An inner deck holds a small servo's motor, sensor and gears. Sizes in mm; x, y from the case's centre, z from its base.

- Case room 20.9 x 9.9; ribs support the deck at z = 15, a cover bears on its corners at z = 17. 1 mm screws pass at x = ±9.9, y = ±4.4.
- Motor from below, x = −5.14: can 10 x 8, face at z = 15, boss 4 x 0.5.
- Potentiometer from below, x = 5.6: body 8 x 3, face at z = 15, 1 mm peg 2.9 toward +x. Its 1.5 shaft turns here.
- Steel pin, 1.2, x = −0.12, foot at z = 15. A gear 8.5 across turns on it from z = 16.5.
- A gear on the 1.5 shaft rests at z = 17.55, pressing with 50 N.
- Board top at z = 9.6; 1 mm holes at x = 1.55, y = ±3.3.
- Ribbon lead, 3 x 1, at z = 3.8, in the +x wall's slot: 3.1 wide at z = 3.38, opening 3 degrees a side to z = 16.3. Clamp it.
- 200,000 a year.

One piece must be a bearing, a spring clip and a locator, so I mould it in acetal, which slides well and flexes.

The 1.5 mm shaft runs in a 1.53 mm bore. A 3.2 mm boss rises round it to z = 17.55 and takes the 50 N; it is cut back on one side to clear the gear on the pin. The bores for pin and motor boss are 1% under size and grip them.

Two cheeks of 0.85 mm hold the motor's flats: 8 + 1.7 = 9.7 mm, just inside the room. Two latches with 0.4 mm hooks clip the potentiometer in, and windows above them let the mould draw. They bend hard, once, so this needs a trial. A tight hole for the peg stops the body from rocking.

Two posts with 0.9 mm pegs seat the board. At the +x end a tongue fills the slot with 0.05 mm of play a side up to z = 15, growing to 0.12 mm at its top, and its foot at z = 4.23 clamps the lead. A fork at its inner end holds the ribbon during assembly.

The part in build123d (millimetres):

```python
"""Middle case."""

from math import radians, tan
from build123d import *

LENGTH, WIDTH = 23, 12
WALL = 1.05
DRAFT = 0.5
SEAM_Z = 16.3
LEAD_IN, EASE = 0.3, 0.1  # chamfers that guide a piece in; small breaks and gaps
SCREW_PITCH_X, SCREW_PITCH_Y = 19.8, 8.8  # between the axes of the case screws
SCREW_CLEAR_D = 1.1
BOSS_D = 2.64
DECK_Z, WELL_Z, DECK_TOP, DECK_PLAY = 15, 16.2, 17, 0.04  # underside, floor of the gear well, rim
RIM_W, RIM_GAP = 0.9, 5.4  # the rim is open beside the first wheel
POCKET_H, POCKET_WALL, BRIDGE_W = 3, 0.85, 4.4
CHEEK_REACH = 2.8  # from the motor's axis toward the end wall
GATE_PAD_D, GATE_PAD_X = 1.8, -8.7
PRESS = 0.99  # a moulded bore that grips metal is 1% under its size
LATCH_W, LATCH_T, LATCH_SLIT, BARB, BARB_H = 2.4, 0.9, 1, 0.4, 0.8
RUNNING = 0.03  # play of the gears and the deck's bearing on their shafts
CENTRE_PLAY = 0.02
MOTOR_PINION, WHEEL_1 = (0.2, 9, 0.35, 1, 1.2), (0.2, 41, -0.35, 1.05, 1.25)
PINION_1, WHEEL_2 = (0.2, 12, 0.2, 1.1, 1.25), (0.2, 45, -0.2, 1, 1.35)
OUTPUT_X = 5.6
PIN_X = OUTPUT_X - WHEEL_2[0] * (WHEEL_2[1] + PINION_1[1]) / 2 - CENTRE_PLAY
MOTOR_X = PIN_X - WHEEL_1[0] * (WHEEL_1[1] + MOTOR_PINION[1]) / 2 - CENTRE_PLAY
FACE_1 = 0.7
WHEEL_GAP = 0.35
ROOM = 0.2  # the corners reach so far beyond the cover's screw bosses that bear on them; also the clearance round the first wheel
GEAR_1_Z = 16.5  # the gears' undersides
GEAR_2_Z = GEAR_1_Z + FACE_1 + WHEEL_GAP
PIN_D = 1.2
PIN_BOSS_D = 2.4
DECK_BEARING_D = 3.2
MOTOR_D = 10
MOTOR_FLATS = 8
MOTOR_BOSS_D = 4
POT_D = 8
POT_SHAFT_D = 1.5
POT_PEG_D = 1
POT_PEG_R = 2.9
PEG_PINCH = 0.04
BOARD_T = 0.8
BOARD_X = 4.75
BOARD_Z = 8.8
POST_X, POST_PITCH, POST_D = -3.2, 6.6, 1.6
PEG_D = 0.9
PEG_L = 1.2
CORE_D = 1
LEAD_Z = 3.8
CLAMP_X, CLAMP_GAP, CLAMP_RIDGE = 9.65, 0.85, (0.5, 0.15)
SADDLE_Z, TONGUE_Z, SADDLE_W = LEAD_Z - CLAMP_GAP / 2, LEAD_Z + CLAMP_GAP / 2, 2.7
SLOT_W, SLOT_TAPER, TONGUE_PLAY = 3.1, 3, 0.05
TONGUE_FLANGE_W, FORK_X, FORK_L, FORK_FLARE = 5.2, 9.35, 1.2, 5
ON_FLOOR = (Align.CENTER, Align.CENTER, Align.MIN)
HANGING = (Align.CENTER, Align.CENTER, Align.MAX)


def level(z):
    return Plane.XY.offset(z)


def drawn_in(height):
    """How far a drafted wall leans in over that height."""
    return height * tan(radians(DRAFT))


def tip_radius(gear):
    module, teeth, shift, addendum, _ = gear
    return module * (teeth / 2 + shift + addendum)


def motor_outline(z, grow=0, x=0):
    with BuildSketch(level(z)) as outline:
        with Locations((x, 0)):
            Circle(MOTOR_D / 2 + grow)
            Rectangle(2 * MOTOR_D, MOTOR_FLATS + 2 * grow, mode=Mode.INTERSECT)
    return outline.sketch


def corner_notches(r, z):
    """Four notches round the case screws, open toward the corners."""
    with BuildSketch(level(z)) as outline:
        with GridLocations(SCREW_PITCH_X + 2 * r, SCREW_PITCH_Y + 2 * r, 2, 2):
            RectangleRounded(4 * r, 4 * r, r)
    return outline.sketch


def lead_slot(bottom, top, play=0):
    """The lead's slot in the end wall from bottom to top, seen along x, less play on each side."""
    half = lambda z: SLOT_W / 2 - play + (z - SADDLE_Z) * tan(radians(SLOT_TAPER))
    with BuildSketch(Plane.YZ.offset(CLAMP_X)) as outline:
        Polygon((-half(bottom), bottom), (half(bottom), bottom), (half(top), top), (-half(top), top), align=None)
    return outline.sketch


def clamp_ridge(x, z, way):
    """The section of a ridge that bites the lead's insulation, from z upward (1) or downward (-1)."""
    wide, high = CLAMP_RIDGE
    with BuildSketch(Plane.XZ) as outline:
        Polygon((x - wide / 2, z), (x + wide / 2, z), (x + wide / 4, z + way * high), (x - wide / 4, z + way * high), align=None)
    return outline.sketch


PEG_HOLES = [(POST_X, side * POST_PITCH / 2) for side in (-1, 1)]

long, wide = LENGTH - 2 * WALL - 2 * DECK_PLAY, WIDTH - 2 * WALL - 2 * DECK_PLAY
pot_r, catch, lean = (POT_D + DECK_PLAY / 2) / 2, DECK_Z - POCKET_H - EASE, drawn_in(POCKET_H + EASE)
with BuildPart() as deck:
    with BuildSketch(level(DECK_Z)):
        Rectangle(long, wide)
    extrude(amount=DECK_TOP - DECK_Z)
    chamfer(deck.edges().group_by(Axis.Z)[-1], LEAD_IN, EASE, reference=deck.faces().sort_by(Axis.Z)[-1])
    # Gear well, between the rim and the four corners on which the cover bears
    with BuildSketch(level(WELL_Z)):
        Rectangle(long - 2 * RIM_W, wide - 2 * RIM_W)
        with GridLocations(SCREW_PITCH_X, SCREW_PITCH_Y, 2, 2):
            Circle(BOSS_D / 2 + ROOM, mode=Mode.SUBTRACT)
        with Locations((PIN_X, 0)):
            Rectangle(RIM_GAP, WIDTH)
    extrude(amount=DECK_TOP - WELL_Z, mode=Mode.SUBTRACT)
    extrude(corner_notches(SCREW_CLEAR_D / 2 + EASE, DECK_Z), amount=DECK_TOP - DECK_Z, mode=Mode.SUBTRACT)
    # Pockets: cheeks on the motor's flats, a ring round the potentiometer
    with BuildSketch(level(DECK_Z)):
        with Locations((MOTOR_X, 0)):
            Circle(MOTOR_D / 2 + POCKET_WALL)
        with Locations((OUTPUT_X, 0)):
            Circle(pot_r + POCKET_WALL)
        with Locations((MOTOR_X, 0)):
            Rectangle(OUTPUT_X - MOTOR_X, BRIDGE_W, align=(Align.MIN, Align.CENTER))
        with Locations((MOTOR_X - CHEEK_REACH, 0)):
            Rectangle(long / 2 - DECK_PLAY - MOTOR_X + CHEEK_REACH, MOTOR_FLATS + 2 * POCKET_WALL,
                      align=(Align.MIN, Align.CENTER), mode=Mode.INTERSECT)
    extrude(amount=-POCKET_H)
    # Two posts seat the board, and their pegs locate it
    board_top = BOARD_Z + BOARD_T
    with Locations([(BOARD_X + x, y, board_top) for x, y in PEG_HOLES]):
        Cone(POST_D / 2, POST_D / 2 + drawn_in(DECK_Z - board_top), DECK_Z - board_top, align=ON_FLOOR)
        Cylinder(PEG_D / 2, PEG_L - LEAD_IN, align=HANGING)
        with Locations((0, 0, -PEG_L)):
            Cone(PEG_D / 2 - EASE, PEG_D / 2, LEAD_IN, align=ON_FLOOR)
    # Tongue: it fills the lead's slot flush, and its foot clamps the lead
    with BuildPart():
        extrude(lead_slot(TONGUE_Z, DECK_Z, TONGUE_PLAY), amount=2 * WALL)
        extrude(faces().sort_by(Axis.Z)[-1], amount=SEAM_Z - TONGUE_PLAY - DECK_Z)
        with BuildSketch(Plane.XZ):
            outside = lambda z: (LENGTH / 2 - drawn_in(SEAM_Z - z), z)
            Polygon((CLAMP_X + drawn_in(DECK_Z - TONGUE_Z), TONGUE_Z), outside(TONGUE_Z), outside(DECK_Z), (outside(DECK_Z)[0], SEAM_Z),
                    (long / 2 - RIM_W / 2, SEAM_Z), (long / 2 - RIM_W / 2, DECK_Z), (CLAMP_X, DECK_Z), align=None)
        extrude(amount=WIDTH, both=True, mode=Mode.INTERSECT)
        chamfer(edges().filter_by(Axis.Y).group_by(Axis.Z)[0], EASE)
        extrude(clamp_ridge(LENGTH / 2 - WALL + CLAMP_RIDGE[0] / 2, TONGUE_Z, -1), amount=SADDLE_W / 2, both=True)
    # Its flange bears behind the wall against a pull, and ends in a fork that holds the ribbon while the case is shut
    with BuildPart():
        with BuildSketch(level(DECK_Z)):
            with Locations((FORK_X, 0)):
                Rectangle(long / 2 - FORK_X, TONGUE_FLANGE_W, align=(Align.MIN, Align.CENTER))
                Rectangle(2 * (CLAMP_X - FORK_X), SADDLE_W, mode=Mode.SUBTRACT)
        extrude(amount=TONGUE_Z - FORK_L - DECK_Z, taper=DRAFT)
        with BuildSketch(Plane.YZ.offset(FORK_X)):
            with Locations((0, TONGUE_Z + EASE)):
                Trapezoid(3 * CORE_D + 2 * EASE, FORK_L + EASE, 90 - FORK_FLARE, align=(Align.CENTER, Align.MAX))
        extrude(amount=2 * WALL, mode=Mode.SUBTRACT)
    extrude(motor_outline(DECK_Z, x=MOTOR_X), amount=-POCKET_H, mode=Mode.SUBTRACT)
    with Locations((OUTPUT_X, 0, DECK_Z)):
        Cylinder(pot_r, POCKET_H, align=HANGING, mode=Mode.SUBTRACT)
    # Lower bearing of the output: the potentiometer's shaft runs in it, and its end takes the thrust through the second gear
    with BuildSketch(level(WELL_Z)):
        with Locations((OUTPUT_X, 0)):
            Circle(DECK_BEARING_D / 2)
        with Locations((PIN_X, 0)):
            Circle(tip_radius(WHEEL_1) + ROOM, mode=Mode.SUBTRACT)
    extrude(amount=GEAR_2_Z - WELL_Z)
    bore = (POT_SHAFT_D + RUNNING) / 2
    with Locations((OUTPUT_X, 0, DECK_Z)):
        Cylinder(bore, GEAR_2_Z - DECK_Z, align=ON_FLOOR, mode=Mode.SUBTRACT)
        Cone(bore + LEAD_IN / 2, bore, LEAD_IN, align=ON_FLOOR, mode=Mode.SUBTRACT)
    # The potentiometer's peg is tight in its hole, so that its body can't rock
    with Locations((OUTPUT_X + POT_PEG_R, 0, DECK_Z)):
        Cone(POT_PEG_D / 2 + EASE, (POT_PEG_D - PEG_PINCH) / 2, LEAD_IN, align=ON_FLOOR, mode=Mode.SUBTRACT)
        Cylinder((POT_PEG_D - PEG_PINCH) / 2, WELL_Z - DECK_Z, align=ON_FLOOR, mode=Mode.SUBTRACT)
    # Two latches clip the potentiometer in, and the case's walls then keep them shut; the windows above them let the mould draw
    with BuildSketch(level(DECK_Z)):
        with Locations((OUTPUT_X, 0)):
            Rectangle(LATCH_W + 2 * LATCH_SLIT, WIDTH)
    extrude(amount=-POCKET_H, mode=Mode.SUBTRACT)
    with BuildSketch(level(DECK_Z)):
        with Locations([(OUTPUT_X, side * (pot_r - LATCH_SLIT / 2)) for side in (1, -1)]):
            Rectangle(LATCH_W + LATCH_SLIT / 2, LATCH_SLIT + 2 * lean)
    extrude(amount=DECK_TOP - DECK_Z, mode=Mode.SUBTRACT)
    with BuildSketch(Plane.YZ.offset(OUTPUT_X)):
        tip = catch - BARB_H
        Polygon((pot_r + lean, DECK_Z), (pot_r, catch), (pot_r - BARB, catch), (pot_r - BARB, catch - LEAD_IN),
                (pot_r + EASE, tip), (pot_r + LATCH_T - EASE, tip), (pot_r + LATCH_T - lean, DECK_Z), align=None)
        mirror(about=Plane.YZ)
    extrude(amount=LATCH_W / 2, both=True)
    # Pilot bore of the motor
    with Locations((MOTOR_X, 0, DECK_Z)):
        Cylinder(MOTOR_BOSS_D * PRESS / 2, DECK_TOP - DECK_Z, align=ON_FLOOR, mode=Mode.SUBTRACT)
        Cone(MOTOR_BOSS_D / 2 + EASE, MOTOR_BOSS_D * PRESS / 2, EASE, align=ON_FLOOR, mode=Mode.SUBTRACT)
    # Boss and socket of the gear pin, which stops on the bridge between the pockets
    with Locations((PIN_X, 0, GEAR_1_Z)):
        Cone(PIN_BOSS_D / 2 + EASE, PIN_BOSS_D / 2, GEAR_1_Z - WELL_Z, align=HANGING)
        Cylinder(PIN_D * PRESS / 2, GEAR_1_Z - DECK_Z, align=HANGING, mode=Mode.SUBTRACT)
        Cone(PIN_D * PRESS / 2, PIN_D / 2 + EASE, LEAD_IN, align=HANGING, mode=Mode.SUBTRACT)
    # Pad for the gate, clear of the gears and the walls
    with Locations((GATE_PAD_X, 0, WELL_Z)):
        Cylinder(GATE_PAD_D / 2, GEAR_2_Z - WELL_Z, align=ON_FLOOR)

result = deck.part
```
